- Closes the gear end of a steering servo and fixes the servo to a truck's rails.
- Datum: joint with the case z = 0, centre x = 0, axes at y = 0.
- Rails: face at z 4.0, 41 apart; rubber bushes for 4.4 holes on 48 × 10; 56 overall.
- Bearing 10 × 2.5, x 10.1, from z 11.4, 56 N. A 6 mm shaft passes up to a horn at z 15.3.
- Pins of 1.5: x −0.9, top z 11.8, located; x −9.9, top z 12.4, gripped.
- Gears: x 10.1, 16.8 across to z 7.5; x −0.9, 15.4 across to z 0.7, 14.6 to z 11.0, with a 4.2 wide hub recess down to z 9.7; x −9.9, 15.1 across to z 2.8, 9.4 to z 5.8, 5.3 to z 11.0.
- Output lug: 2.4 wide, radius 7, z 7.5 to 10.9; stop it at ±95° from +x with 80 N.
- Case lips: 37.5 × 17.5 outside, 0.8 high.
- Screws 1.7 on 35.6 × 15.6 rise 6 mm.
- Horn pull: 24.5 N at z 19.5.
- Label: 9.7 × 16.8.
- 60,000 a year, outdoors.

One moulding in PBT-GF30 does the closing, bearing and mounting. The mould parts under the mounting tabs, at z 4, and the outer walls draft away from there.

The tabs are 2.2 mm thick. A sideways pull of 24.5 N, 15.5 mm above their underside, puts about 19 N on each hole; 4.3 mm out from the wall, that bends half a tab to about 12 MPa.

The bearing's top is at z 13.9, above the 13.4 mm roof, so a conical boss encloses it. Its seat is 10.01 mm, a push fit, relieved over the inner ring.

The middle pin's boss reaches into the gear's recess and holds 2 mm of pin; a boss ending above the wheel would hold 0.7 mm. The groove on top goes round an island, which leaves the roof over that socket whole.

Two stop ribs hang from the roof and run into the side walls, with a buttress behind each. The end slopes where no gear needs the height.

The model, in build123d:

```python
"""Gear cover."""

import math
from build123d import *

LENGTH, WIDTH, CORNER_R = 39.4, 19.4, 1.0  # at the deck
DRAFT = 0.6
SCREW_D = 1.7
SCREW_PITCH = (35.6, 15.6)
SCREW_HOLE_D = 1.9
SCREW_PILOT_D = 1.4
SEAM_BEVEL = 0.15
COVER_WALL = 0.9
ROOF_T = 1.3
LEAD_IN = 0.3
TIP_BEVEL = 0.2
INSIDE_R = 0.4
FIT, GAP = 0.15, 0.2  # a moulded fit's clearance, and the gap between faces that must not meet
PRESS, PUSH = 0.01, 0.01  # a light press and a push fit's play, from ground core pins; shoulders keep the pieces in
STAGE_1 = (0.3, 10, 50, 0.4, -0.4, 20, 0.06)  # the gears that space the two pins: module, teeth, profile shifts, pressure angle, backlash
OUTPUT_X, OUTPUT_CENTRES = 10.1, 11  # the last stage's centres are spread by its pinion's shift
MIDDLE_X = OUTPUT_X - OUTPUT_CENTRES
MOTOR_X = MIDDLE_X - STAGE_1[0] * (STAGE_1[1] + STAGE_1[2]) / 2
STOP_ANGLE = 95
WHEEL_3 = (7.9, 11.0)
PIN_D = 1.5
MIDDLE_PIN_Z, MIDDLE_PIN_LENGTH = -2.0, 13.8
END_PIN_Z, END_PIN_LENGTH = 2.6, 9.8
PIN_BOSS_D, END_FLOAT, HUB_RECESS = 3.6, 0.1, 1.3
LUG_W = 2.4
BEARING_D = 10
BEARING_W = 2.5
BEARING_Z = 11.4
BEARING_RELIEF_D = 8.9
TAB_Z, TAB_T, TAB_SPAN, TAB_W, TAB_R = 4.0, 2.2, 54.5, 17.6, 0.8
MOUNT_PITCH, MOUNT_D = (48, 10), 4.4  # standard servo mount
RIB_W, RIB_H, RIB_L = 1.0, 1.4, 4.8
SLOPE_Z, COVER_H = 10.0, 13.4
PLATEAU_X, PLATEAU_R = -13.4, 4.8
BEVEL_X, BEVEL_H = 17.8, 2.3
EDGE_R, BLEND_R, BREAK_R, RUN_OUT = 0.3, 0.6, 0.15, 0.01
BOSS_FOOT_D, BOSS_TOP_D, BOSS_H = 14.3, 11.2, 1.35
DISC_D, DISC_H, SHAFT_HOLE_D = 10.3, 0.25, 6.3
GROOVE_X, GROOVE_W, GROOVE_DEPTH, ISLAND_R = -1.5, 0.8, 0.5, 2.2
LABEL_X, LABEL_L, LABEL_W, LABEL_R = -2.9, 9.7, 16.8, 3.8
LABEL_RECESS = 0.2
LABEL_MARGIN = 0.25
STOP_T, STOP_Z, STOP_R = 1.2, WHEEL_3[0], (5.3, 9.0)
BUTTRESS_W, BUTTRESS_L = 1.6, 3.3
PILOT_DEPTHS = (9.0, 10.8)  # under the slope and under the bevel
ON_BASE = (Align.CENTER, Align.CENTER, Align.MIN)


def level(z):
    return Plane.XY.offset(z)


def lean(height):
    """How far a drafted wall leans over this height."""
    return height * math.tan(math.radians(DRAFT))


def edges_at(builder, z):
    """The edges that lie flat at height z."""
    return builder.edges().filter_by(Plane.XY).filter_by_position(Axis.Z, z - 0.01, z + 0.01)


def outline(z, grow=0.0):
    """The case's outline at height z, grown on every side."""
    with BuildSketch(level(z)) as sketch:
        RectangleRounded(LENGTH + 2 * grow, WIDTH + 2 * grow, max(CORNER_R + grow, EDGE_R))
    return sketch.sketch


def plateau(z, grow, front=PLATEAU_X):
    """The cover's flat top, rounded toward the slope."""
    with BuildSketch(level(z)) as sketch:
        with Locations((front, 0)):
            Rectangle(LENGTH / 2 + grow - front, WIDTH + 2 * grow, align=(Align.MIN, Align.CENTER))
        fillet(sketch.vertices().group_by(Axis.X)[0], PLATEAU_R + grow)
        fillet(sketch.vertices().group_by(Axis.X)[-1], max(CORNER_R + grow, EDGE_R))
    return sketch.sketch


def round_seat(d, depth, lead_in=LEAD_IN):
    """A plain bore that bears all round, open below at z = 0."""
    with BuildPart() as seat:
        Cylinder(d / 2, depth, align=ON_BASE)
        Cone(d / 2 + lead_in, d / 2, lead_in, align=ON_BASE)
    return seat.part


def label_shape(z, grow=0.0):
    with BuildSketch(level(z)) as sketch:
        Rectangle(LABEL_L + 2 * grow, LABEL_W + 2 * grow)
        fillet(sketch.vertices().group_by(Axis.X)[0], LABEL_R + grow)
        fillet(sketch.vertices().group_by(Axis.X)[-1], EDGE_R + grow)
    return sketch.sketch


def gear_room():
    """The cover's hollow."""
    ceiling, knee = COVER_H - ROOF_T, SLOPE_Z - COVER_WALL
    with BuildPart() as hollow:
        extrude(outline(0, -COVER_WALL), knee, taper=DRAFT)
        loft([outline(knee, -COVER_WALL - lean(knee)), plateau(ceiling, -COVER_WALL - lean(ceiling), PLATEAU_X + COVER_WALL / 2)], ruled=True)
        with BuildSketch(Plane.XZ):
            Polygon((BEVEL_X - COVER_WALL / 2, ceiling), (LENGTH / 2, ceiling - BEVEL_H - COVER_WALL / 2), (LENGTH / 2, ceiling), align=None)
        extrude(amount=WIDTH, both=True, mode=Mode.SUBTRACT)
        with GridLocations(*SCREW_PITCH, 2, 2):
            Cone(SCREW_D, SCREW_D + lean(COVER_H), COVER_H, align=ON_BASE, mode=Mode.SUBTRACT)
    return hollow.part


ceiling, shoulder_grow = COVER_H - ROOF_T, lean(TAB_Z) - lean(SLOPE_Z - TAB_Z)
with BuildPart() as cover:
    # Shell: parted at the tabs' underside, sloped at the motor end, bevelled at the output end
    extrude(outline(TAB_Z, lean(TAB_Z)), -TAB_Z, taper=DRAFT)
    extrude(outline(TAB_Z, lean(TAB_Z)), SLOPE_Z - TAB_Z, taper=DRAFT)
    loft([outline(SLOPE_Z, shoulder_grow), plateau(COVER_H, shoulder_grow - lean(COVER_H - SLOPE_Z))], ruled=True)
    with BuildSketch(Plane.XZ):
        Polygon((BEVEL_X, COVER_H), (LENGTH / 2, COVER_H - BEVEL_H), (LENGTH / 2, COVER_H), align=None)
    extrude(amount=WIDTH, both=True, mode=Mode.SUBTRACT)
    bevel_edges = cover.faces().filter_by(lambda f: f.normal_at().Z > 0.3 and f.normal_at().X > 0.3)[0].edges()
    fillet(set(edges_at(cover, COVER_H) + bevel_edges), EDGE_R)
    chamfer(edges_at(cover, 0), SEAM_BEVEL / 2)
    # Blend at the slope's foot
    foot_x = -LENGTH / 2 - shoulder_grow
    reach = BLEND_R * math.tan(math.atan2(PLATEAU_X - foot_x, COVER_H - SLOPE_Z) / 2)
    with BuildSketch(Plane.XZ), Locations((foot_x, SLOPE_Z)):
        Circle(reach)
        with Locations((BLEND_R - RUN_OUT, RUN_OUT - reach)):
            Circle(BLEND_R, mode=Mode.SUBTRACT)
    extrude(amount=WIDTH, both=True, mode=Mode.SUBTRACT)
    # Mounting tabs, with coves at the root and a rib between the holes
    with BuildSketch(level(TAB_Z)) as tabs:
        RectangleRounded(TAB_SPAN, TAB_W, TAB_R)
        RectangleRounded(LENGTH, WIDTH, CORNER_R)
        fillet([v for v in tabs.vertices() if math.isclose(abs(v.Y), TAB_W / 2) and abs(v.X) < LENGTH / 2], BLEND_R)
    extrude(amount=TAB_T, taper=DRAFT)
    fillet([e for e in edges_at(cover, TAB_Z + TAB_T) if abs(e.center().X) > LENGTH / 2 + 1], EDGE_R)
    root, top = LENGTH / 2 - EDGE_R, TAB_Z + TAB_T
    with BuildSketch(Plane.XZ):
        wall = LENGTH / 2 + lean(TAB_Z) - lean(TAB_T)
        with Locations((root, top)):
            Rectangle(wall - root + INSIDE_R, INSIDE_R, align=Align.MIN)
        with Locations((wall + INSIDE_R, top + INSIDE_R)):
            Circle(INSIDE_R, mode=Mode.SUBTRACT)
        mirror(about=Plane.YZ)
    extrude(amount=TAB_W / 2 - INSIDE_R, both=True)
    with BuildPart() as ribs:
        with BuildSketch(Plane.XZ):
            Polygon((root, top - EDGE_R), (root + RIB_L * (1 + EDGE_R / RIB_H), top - EDGE_R), (root, top + RIB_H), align=None)
        extrude(amount=RIB_W / 2, both=True)
        fillet(ribs.edges().sort_by(SortBy.LENGTH)[-2:], BREAK_R)
        mirror(about=Plane.YZ)
    with BuildSketch(level(TAB_Z)):
        with GridLocations(*MOUNT_PITCH, 2, 2):
            Circle(MOUNT_D / 2)
    extrude(amount=TAB_T, taper=-DRAFT, mode=Mode.SUBTRACT)
    fillet([e for e in edges_at(cover, top) if e.is_closed], BREAK_R)
    # Conical boss with its top disc
    with Locations((OUTPUT_X, 0, COVER_H)):
        Cone(BOSS_FOOT_D / 2, BOSS_TOP_D / 2, BOSS_H, align=ON_BASE)
        fillet(edges_at(cover, COVER_H + BOSS_H), BLEND_R)
        Cylinder(DISC_D / 2, BOSS_H + DISC_H, align=ON_BASE)
        fillet(edges_at(cover, COVER_H + BOSS_H + DISC_H), BREAK_R)
    # Groove round the island over the middle pin, and the label's recess
    with BuildSketch(level(COVER_H)):
        with Locations((GROOVE_X, 0)):
            Circle(ISLAND_R + GROOVE_W)
            Rectangle(WIDTH, WIDTH, align=(Align.MIN, Align.CENTER), mode=Mode.INTERSECT)
            Rectangle(GROOVE_W, WIDTH, align=(Align.MIN, Align.CENTER))
            Circle(ISLAND_R, mode=Mode.SUBTRACT)
    extrude(amount=-GROOVE_DEPTH, mode=Mode.SUBTRACT)
    extrude(Pos(LABEL_X - LABEL_L / 2, 0) * label_shape(COVER_H, LABEL_MARGIN), -LABEL_RECESS, mode=Mode.SUBTRACT)
    # Gear room, following slope and bevel
    add(gear_room(), mode=Mode.SUBTRACT)
    # Bearing housing, the pins' bosses, and the two buttressed stop ribs
    with Locations((OUTPUT_X, 0, BEARING_Z)):
        Cylinder((BEARING_D + FIT) / 2 + COVER_WALL, ceiling - BEARING_Z, align=ON_BASE)
    for x, fit, gear_top, pin_top in ((MIDDLE_X, PUSH, WHEEL_3[1] - HUB_RECESS, MIDDLE_PIN_Z + MIDDLE_PIN_LENGTH), (MOTOR_X, -PRESS, WHEEL_3[1], END_PIN_Z + END_PIN_LENGTH)):
        with Locations((x, 0, gear_top + END_FLOAT)):
            Cylinder(PIN_BOSS_D / 2, ceiling - gear_top - END_FLOAT, align=ON_BASE)
            add(round_seat(PIN_D + fit, pin_top + GAP - gear_top - END_FLOAT, TIP_BEVEL), mode=Mode.SUBTRACT)
    with BuildSketch(level(STOP_Z)):
        with PolarLocations(0, 1, STOP_ANGLE), Locations((STOP_R[0], LUG_W / 2)):
            Rectangle(STOP_R[1] - STOP_R[0], STOP_T, align=Align.MIN)
            Rectangle(BUTTRESS_W, BUTTRESS_L, align=Align.MIN)
        mirror(about=Plane.XZ)
    with Locations((OUTPUT_X, 0)):
        add(extrude(amount=ceiling - STOP_Z + EDGE_R, taper=-DRAFT, mode=Mode.PRIVATE))
    # Bearing seat, relieved over the inner ring, and the shaft's hole
    with Locations((OUTPUT_X, 0, BEARING_Z)):
        add(round_seat(BEARING_D + PUSH, BEARING_W + END_FLOAT), mode=Mode.SUBTRACT)
        Cylinder(BEARING_RELIEF_D / 2, BEARING_W + END_FLOAT + FIT, align=ON_BASE, mode=Mode.SUBTRACT)
        Cylinder(SHAFT_HOLE_D / 2, COVER_H, align=ON_BASE, mode=Mode.SUBTRACT)
    # Pilot holes for the case screws
    for end, depth in zip((-1, 1), PILOT_DEPTHS):
        with Locations((end * SCREW_PITCH[0] / 2, 0)), GridLocations(0, SCREW_PITCH[1], 1, 2):
            Cone(SCREW_PILOT_D / 2 + lean(depth) / 3, SCREW_PILOT_D / 2 - 2 * lean(depth) / 3, depth, align=ON_BASE, mode=Mode.SUBTRACT)
            Cone(SCREW_HOLE_D / 2, SCREW_PILOT_D / 2, 2 * LEAD_IN, align=ON_BASE, mode=Mode.SUBTRACT)

result = cover.part
```
